Each landing leg of a seabed vehicle ends in a removable foot, and this part forms one half of that joint: one sits on the leg and one on the foot, six a year in all. From the centre of the joint, the leg is a hollow box of 8 mm plate, 206 mm long and 140 mm wide outside, that must drain here, and the foot is 256 mm wide with the outer face of its toe at 155 mm. In seawater and grit, and with the leg in its normal stance, the ground presses with up to 51 kN at 53° to the joint, on a line that crosses it 146 mm toward the toe; with the leg folded up it presses with 32 kN at 13°, crossing the joint's plane at 415 mm.

Both halves can be the same plate if the holes are symmetrical about its long centre line, so I draw one: 310 × 256 × 15 mm in 316, laser-cut. Its outline follows the foot's width and toe.

The length also serves the joint. The 51 kN crosses it at 146 mm, inside the plate's edge at 155 mm, so that load presses the halves together. Folded up, the joint tries to open about that edge: 32 × sin 13° × 260 / 255 is 7.3 kN on the two heel bolts, under 4 kN each.

Four M16 bolts go through 17.5 mm holes, 200 mm apart lengthways and 204 mm across. They stand 32 mm outside the leg's side walls, so a nut and spanner fit, and the foot comes off on deck.

A 30 mm hole drains the leg. In the normal stance the joint slopes at 37°, heel down, so a hole in the middle would leave about 0.3 l of seawater between itself and the leg's back wall, up to 80 × sin 37° = 48 mm deep. I therefore put it 75 mm toward the heel, on the long centre line, where the two halves still match. Its edge is then 5 mm from the back wall, and what stays is 5 × sin 37° = 3 mm deep, about 1 ml. Both plates must be welded on with this hole toward the heel. The edges are broken by 0.3 mm, as people handle the foot.

The part in build123d (millimetres):

```python
"""Foot flange."""

from build123d import *

FLANGE = 15
EDGE_BREAK = 0.3  # on the plate's outline, above and below, where a hand meets it
CLEAR = {3: 3.2, 4: 4.5, 5: 5.5, 6: 6.6, 8: 9, 10: 11, 12: 13.5, 16: 17.5, 20: 22}
FOOT_L = 310
FOOT_W = 256
FOOT_BOLTS = (200, 204)
FOOT_DRAIN = (-75, 0)  # toward the heel, where the leg's water gathers; 5 short of its back wall


def grid(across, along):
    return [(x * across / 2, y * along / 2) for x in (-1, 1) for y in (-1, 1)]


def outline(*corners, broken=fillet):
    """A polygon; a third number rounds that corner."""
    points = [tuple(c)[:2] for c in corners]
    if sum(a[0] * b[1] - a[1] * b[0] for a, b in zip(points, points[1:] + points[:1])) < 0:
        points.reverse()
    with BuildSketch() as sketch:
        Polygon(*points, align=None)
        for x, y, size in (c for c in corners if isinstance(c, tuple) and len(c) == 3):
            broken(sketch.vertices().sort_by_distance((x, y, 0))[0], size)
    return sketch.sketch


def symmetric(*corners):
    """A polygon from the corners on one side of the x axis."""
    return outline(*corners, *[(x, -y, *rest) for x, y, *rest in reversed(corners)])


def plate(shape, thickness, *holes):
    """A flat piece on z = 0; holes are (diameter, places)."""
    with BuildPart() as part:
        with BuildSketch():
            add(shape)
            for diameter, places in holes:
                with Locations(*places):
                    Circle(diameter / 2, mode=Mode.SUBTRACT)
        extrude(amount=thickness)
    return part.part


def oblong(width, height, corner=None):
    return symmetric(*[(x * width / 2, height / 2, *([corner] if corner else [])) for x in (-1, 1)])


blank = plate(oblong(FOOT_L, FOOT_W), FLANGE, (CLEAR[16], grid(*FOOT_BOLTS)), (30, [FOOT_DRAIN]))

with BuildPart() as part:
    add(blank)
    chamfer([edge for face in part.faces().filter_by(Plane.XY) for edge in face.outer_wire().edges()], EDGE_BREAK)

result = part.part
```
